A spin coater holds its wafer by vacuum, drawn through a hollow spindle. One part under the motor must join the turning spindle to a fixed hose and keep stray liquid out of that hose. Datum: the motor's lower face, on the spindle's axis.

- Motor: lower end 54 mm across, with a 20 mm bore and two M3 threads, 8 mm deep, 45 mm apart, one in front of the axis and one behind it. Its hollow shaft turns in that bore and ends 4 mm above the datum.
- Spindle: its 6 mm tail ends 11 mm below the datum and turns at 8,000 rpm.
- Seal: a rotary lip seal, 6 × 16 × 5 mm.
- Liquid bowl: hangs on the axis and is screwed on by hand. M36 × 1.5 thread; above it a smooth mouth, 37 mm across and 7 deep; rim 44 mm outside.
- Hose fitting: M5, facing right.
- Vacuum: -80 kPa. Resist and solvent may come down the spindle.
- The seal is changed from below.
- 150 a year.

Seal housing and bowl head are one piece, so spindle, seal and bowl share an axis. It is turned from 6061, then milled and drilled for its port.

A 19.97 mm pilot enters the motor's 20 mm bore and centres the 16 mm seal seat on the tail. Two M3 screws hold the part, so it comes off downward with its seal. Their heads are sunk 3.2 mm, because the bowl's 44 mm rim closes partly over them.

Liquid falls through an 8 mm bore and off a nozzle that hangs 4 mm below the spigot's face. Air is drawn off through a 3 mm riser that opens in that face, 12 mm off the axis. Drips therefore leave below the riser's mouth.

The bowl seals on a 2 mm O-ring in a 33.8 mm groove: a gap of 1.6 mm squeezes it by 20%. The M5 port enters from a flat, which gives its fitting a square seat.

CAD program (CadQuery, mm):

```python
"""Seal carrier. Head of the liquid trap: what comes down the spindle falls from its nozzle into the bowl, and the vacuum is drawn off above."""

import cadquery as cq

CLEAR = {3: 3.4, 4: 4.5, 5: 5.5}
COUNTERBORE, COUNTERBORE_DEPTH = {3: 6, 4: 8, 5: 9.5}, {3: 3.2, 4: 4.5, 5: 5}

PILOT_L = 2
SHAFT_D = 20
VACUUM_PORT = 3
SEAL_D = 16
SEAL_SEAT = 4
CARRIER_D, CARRIER_L, CARRIER_BORE, CARRIER_SCREWS = 54, 16, 8, [(0, 22.5), (0, -22.5)]
CARRIER_PORT, CARRIER_PORT_L, RISER_X = (26, 0, -CARRIER_L / 2), 16, 12  # the trap's dry side: a riser, and a port in a flat
TRAP_THREAD = 36
TRAP_SPIGOT_L = 16
TRAP_NOZZLE_D = 12
TRAP_NOZZLE_L = 4
TRAP_MOUTH, TRAP_LAND, TRAP_GROOVE_D = 37, 6, 33.8  # for an O-ring 33 x 2, ISO 3601
CORD_GROOVE_W, THREAD_RELIEF = 2.7, 2.5  # for O-rings of 2 mm cord, and for threads of 1.5 pitch
STUD_THREAD = 5


def annulus(d, bore, z=0):
    return cq.Workplane("XY", origin=(0, 0, z)).circle(d / 2).circle(bore / 2)


out, pilot, seat, room, nozzle = CARRIER_D / 2, SHAFT_D / 2 - 0.015, SEAL_D / 2, CARRIER_BORE / 2, TRAP_NOZZLE_D / 2
land, crest, step, foot = TRAP_MOUTH / 2 - 0.1, TRAP_THREAD / 2, -CARRIER_L - TRAP_LAND, -CARRIER_L - TRAP_SPIGOT_L

# The outline of the turned piece, as (radius, z).
half_section = [
    (room, foot - TRAP_NOZZLE_L), (nozzle - 1, foot - TRAP_NOZZLE_L), (nozzle, foot), (crest - 1, foot), (crest, foot + 1), (crest, step), (land, step),
    (land, -CARRIER_L), (out - 0.5, -CARRIER_L), (out, 0.5 - CARRIER_L), (out, 0), (pilot, 0), (pilot, PILOT_L - 0.4), (pilot - 0.4, PILOT_L),
    (seat + 0.3, PILOT_L), (seat, PILOT_L - 0.8), (seat, -SEAL_SEAT), (room, -SEAL_SEAT),
]
body = cq.Workplane("XZ").polyline(half_section).close().revolve(360, (0, 0), (0, 1))

body = body.cut(annulus(TRAP_MOUTH, TRAP_GROOVE_D, step + TRAP_LAND / 2).extrude(CORD_GROOVE_W / 2, both=True))
body = body.cut(annulus(TRAP_MOUTH, TRAP_GROOVE_D, step).extrude(-THREAD_RELIEF))

flat = cq.Workplane("XY", origin=(CARRIER_PORT[0], 0, -CARRIER_L)).box(
    CARRIER_D - CARRIER_PORT[0], CARRIER_D, CARRIER_L, centered=(False, True, False)
)
port = cq.Workplane("YZ", origin=CARRIER_PORT).circle(STUD_THREAD / 2).extrude(-CARRIER_PORT_L)
riser = cq.Workplane("XY", origin=(RISER_X, 0, foot)).circle(VACUUM_PORT / 2).extrude(CARRIER_PORT[2] - foot)
body = body.cut(flat).cut(port).cut(riser)

underside = cq.Workplane(cq.Plane(origin=(0, 0, -CARRIER_L), xDir=(1, 0, 0), normal=(0, 0, -1)))
result = (
    body.copyWorkplane(underside)
    .pushPoints(CARRIER_SCREWS)
    .cboreHole(CLEAR[3], COUNTERBORE[3], COUNTERBORE_DEPTH[3], CARRIER_L)
)
```
